- Function: inside a column's slot, clamp the carriage of a camera light, and guide it while its height is changed.
- Column: two vertical T-slots, one piece in each. Opening 8.2 mm, lips 2.1 mm thick, 16.5 mm wide behind them, 9 mm deep in all. The rear part narrows at 45 degrees from 5.35 mm depth.
- Carriage plate: 8 mm thick, 63 mm high, lying on the column's face. Over each slot it has two 6.6 mm holes, 27 and 39 mm above its lower edge.
- In one slot, stop nuts meet the bar's ends at the limits of travel. At the lowest setting, that slot is free for 39 mm below the plate.
- Users loosen the clamp and lift the light by its ring, 200 mm in front of the column. It must not jam.
- Load: 100 N on the ring's front edge, 262 mm out.
- 200 a year.

Lifting at 200 mm tilts the carriage. The plate's upper edge then presses on the column, and the bar pulls behind the lips. The distance between these two contacts decides whether it jams. The loosened plate pulls the bar only at the screw heads. With just the two clamp screws near the bar's upper end, that leaves about 41 mm down to the lower heads' rims, which locks at a friction of 41 / 400 = 0.10, less than dry steel on aluminium has. A longer bar adds nothing to this without a screw near its lower end. Hence a bar 84 mm long, with a 60 mm tail and a third M6 thread 6 mm from its lower end.

The third thread takes a guide screw through the carriage plate. That plate's designer is asked to lengthen it by 45 mm at its lower edge, to 108 mm, with a 6.6 mm hole over the third thread of each bar, 12 mm above the new edge. At the lowest setting the plate covers part of the stop nut, whose screw ends 1 mm below the column's face. The guide screw is a button-head M6 x 16: its head, 3.3 mm high, passes the pusher's actuator, which ends 7.5 mm in front of the plate, and takes a smaller key than the clamp screws. It is set with 0.2 mm of play under its head, secured with thread locker and never loosened. The distance is then 96 mm, which slides up to 96 / 400 = 0.24. Dry, that still locks, as steel on aluminium has about 0.5. So the column's face and the backs of its lips are also greased at assembly, and must be greased again when they run dry, which brings friction down to about 0.15. The clamp still holds: with 1 kN in each of its four screws and a friction of only 0.1, the plate carries 4 x 1000 x 0.1 = 400 N. Once loosened, the greased light can sink by itself, so users must take hold of the ring first.

The section is a T. A body 13 x 4.5 mm bears behind the lips and clears the slot's taper by 0.5 mm sideways. A neck 7.8 mm wide keeps it straight in the opening. The neck is 1.5 mm high, less than the lip, so the plate clamps on the column and not on the bar.

Mild steel gives the three M6 threads strength in 6 mm of depth. It is milled, tapped and zinc-plated. With the longer plate, whose lower edge is 84 mm below the upper screws, the load pulls these with about 90 N each.

The part in build123d (millimetres):

```python
"""Light clamp bar, drawn lying along x: +x is up in the column, +z points to the carriage plate.

x = 0 is midway between the two clamp threads, 78 mm above the lengthened plate's lower edge; z = 0 is the shoulders that bear behind the lips.
"""

from build123d import *

ABOVE, BELOW = (Align.CENTER, Align.CENTER, Align.MIN), (Align.CENTER, Align.CENTER, Align.MAX)
LIGHT_CLAMP_Z = (258, 270)
BAR_W, BAR_T, BAR_NECK_W, BAR_NECK_H, BAR_END = 13, 4.5, 7.8, 1.5, 6  # T-bars that run in the column's slots
LIGHT_BAR_TAIL = 60  # added at the bars' lower end to lengthen the guide, which it does only with a screw near that end


def bore(d, depth):
    """A plain hole down from each current place."""
    Cylinder(d / 2, depth, align=BELOW, mode=Mode.SUBTRACT)


heights = LIGHT_CLAMP_Z
tail = LIGHT_BAR_TAIL

pitch = heights[1] - heights[0]
with BuildPart() as bar:
    with Locations((-tail / 2, 0)):
        Box(pitch + 2 * BAR_END + tail, BAR_W, BAR_T, align=BELOW)
        Box(pitch + 2 * BAR_END + tail, BAR_NECK_W, BAR_NECK_H, align=ABOVE)
    with Locations((0, 0, BAR_NECK_H)):
        with GridLocations(pitch, 0, 2, 1):
            bore(6, BAR_T + BAR_NECK_H)
        with Locations((-pitch / 2 - tail, 0)):  # the guide screw's thread, BAR_END from the lower end
            bore(6, BAR_T + BAR_NECK_H)

result = bar.part
```
